- **Number:** 40,000 a year, two per aircraft.
- **Job:** one of the two cheeks that hold a folding front arm of a spray drone. The same piece is the upper cheek on the right side and the lower one on the left. The cheek opposite is its mirror image about z = 0, wall included.
- **Datum:** the hinge axis; x forward, y inboard, z = 0 midway between the cheeks.
- **Crossmember:** its flange lies against the cheek at z 28 and ends at y 27 and, in front, at x 34. Four 7.97 mm bolt shoulders at x -13 and 24, y 58 and 86; in a lower cheek they end at z 33.4, so that the bolts clamp.
- **Hinge pin:** 12 mm, at 0/0. The arm's bushes run up to z 27.9.
- **Latch pin:** 8 mm, pressed in at x 56.8, y 9.7.
- **Outside:** as a lower cheek it carries a landing leg's flat flange on the same four bolts.
- **Load:** 6.9 kN in the cheek's plane at the hinge pin, along the open arm, 60° outboard of forward.
- **Environment:** outdoors, spray chemicals.

At 40,000 a year, a flat plate with pockets and a standing wall is a die casting in A380, painted. Only the pin and bolt holes need machining.

The cheek is 7 mm thick. The hinge pin presses on it with 6.9 kN / (12 × 7) = 82 MPa, and the worst bolt, which takes 4.75 kN, with about 85 MPa. In a lower cheek the bolt's shoulder bears on only 5.4 mm, which makes 4.75 kN / (8 × 5.4) = 110 MPa; A380 yields at about 160 MPa. Pockets 3 mm deep in the outer face leave 4 mm of floor between ribs; even counted at 4 mm all across, the section outboard of the bolts stays below 100 MPa.

The outer face stays flat around the pockets, so a washer or the leg's flange can bear on it, and one casting serves both sides of the aircraft.

Beside the latch a wall runs from the cheek toward the mid-plane, 4.5 to 5 mm thick at its root and drafted by 1°. It ends 0.5 mm short of the mid-plane: the crossmember already sets the cheeks' distance, and if the two walls met at z = 0, walls cast slightly long would hold the cheeks off it. The wall's root and the edges of the pockets' floors have a radius of 1 mm, since sharp inside corners would start cracks in the casting and in its die. The cheek's edge runs at least 1.5 mm outside the wall, to give that radius room; toward the crossmember's flange the radius stays 1.4 mm clear.

All holes are reamed in one jig: 8.05 mm for the bolts, 12 mm for the hinge, and 7.97 mm for the latch pin's press fit.

CAD program (CadQuery, mm):

```python
"""Front fork A."""

import math
import cadquery as cq

OPEN = 60
CHANNEL_HIGH = 28
FORK_BOLTS = [(x, y) for x in (-13, 24) for y in (58, 86)]
FORK_THICK = 7
FITTED_D = 8
FITTED_HOLE = FITTED_D + 0.05
HINGE_PIN = 12
LATCH_PIVOT = (20, 54)
LATCH_PIN = 8
PIN_FIT = 0.03
WALL_END = 0.5  # short of the mid-plane, so that the two cheeks' walls never meet
COVE = 1  # radius of the casting's inside corners


def tan(angle):
    return math.tan(math.radians(angle))


def rect(x0, x1, y0, y1):
    return [(x0, y0), (x1, y0), (x1, y1), (x0, y1)]


def outline(points, z, r, by=0):
    """Closed wire through (x, y) or (x, y, corner radius), with every side moved inward."""
    corners = [cq.Vector(p[0], p[1], z) for p in points]
    area = sum(a[0] * b[1] - a[1] * b[0] for a, b in zip(points, points[1:] + points[:1]))
    arcs = []
    for k, b in enumerate(corners):
        u = (corners[k - 1] - b).normalized()
        v = (corners[(k + 1) % len(corners)] - b).normalized()
        radius = points[k][2] if len(points[k]) > 2 else r
        half = u.getAngle(v) / 2
        middle = (u + v).normalized()
        center = b + middle * (radius / math.sin(half))
        reach = radius / math.tan(half)
        # outer corners tighten as the sides move inward, inner corners widen
        scale = 1 - by * math.copysign(1, area * v.cross(u).z) / radius
        ends = (b + u * reach, center - middle * radius, b + v * reach)
        arcs.append([center + (p - center) * scale for p in ends])
    edges = []
    for k, arc in enumerate(arcs):
        edges.append(cq.Edge.makeThreePointArc(*arc))
        edges.append(cq.Edge.makeLine(arc[2], arcs[(k + 1) % len(arcs)][0]))
    return cq.Wire.assembleEdges(edges)


def pad(points, start, end, draft, r=0):
    """A block on an outline, from height start to end; it narrows by the draft."""
    by = abs(end - start) * tan(draft)
    return cq.Workplane(obj=cq.Solid.makeLoft([outline(points, start, r), outline(points, end, r, by)], True))


def fork_pivot():
    (x, y), a = LATCH_PIVOT, math.radians(-OPEN)
    return x * math.cos(a) - y * math.sin(a), x * math.sin(a) + y * math.cos(a)


# The half on a corner's +z side: a cheek, and half of the wall beside the latch.
(x, y), top = fork_pivot(), CHANNEL_HIGH + FORK_THICK
cheek = [(-27, 96, 4), (38, 96, 4), (42, 61, 20), (x + 13, y + 18, 8), (x + 13, y - 9, 10), (16, -21, 24), (-27, -21, 20)]
wall = [(36, 58), (x + 7, y + 15), (x + 10, y + 18.5), (40, 61)]
half = pad(cheek, CHANNEL_HIGH, top, 20).union(pad(wall, CHANNEL_HIGH, WALL_END, 1, r=1))

# the wall's root, on the cheek's inner face
root = half.faces("|Z").faces(">Z[-2]").val().innerWires()[0].Edges()
half = half.newObject(root).fillet(COVE)

pockets = [
    [(-17, 18), (3, 44), (-17, 46)],
    [(-8, 19), (26, 19), (9, 41)],
    [(15, 44), (34, 20), (42, 28), (31, 47)],
    [(18, 12), (20, -9), (40, -1), (36, 12)],
    rect(-4, 15, 54, 88),
]
for pocket in pockets:
    half = half.cut(pad(pocket, top, top - 3, 8, r=2))
# round the pockets' floors
half = half.edges(cq.selectors.BoxSelector((-100, -100, top - 3.1), (100, 100, top - 2.9))).fillet(COVE)

# reamed holes for the fitted bolts, the hinge pin and the latch pin
for spots, d in ((FORK_BOLTS, FITTED_HOLE), ([(0, 0)], HINGE_PIN), ([(x, y)], LATCH_PIN - PIN_FIT)):
    half = half.cut(
        cq.Workplane("XY")
        .workplane(offset=CHANNEL_HIGH - 1)
        .pushPoints(spots)
        .circle(d / 2)
        .extrude(FORK_THICK + 2)
    )

result = half
```
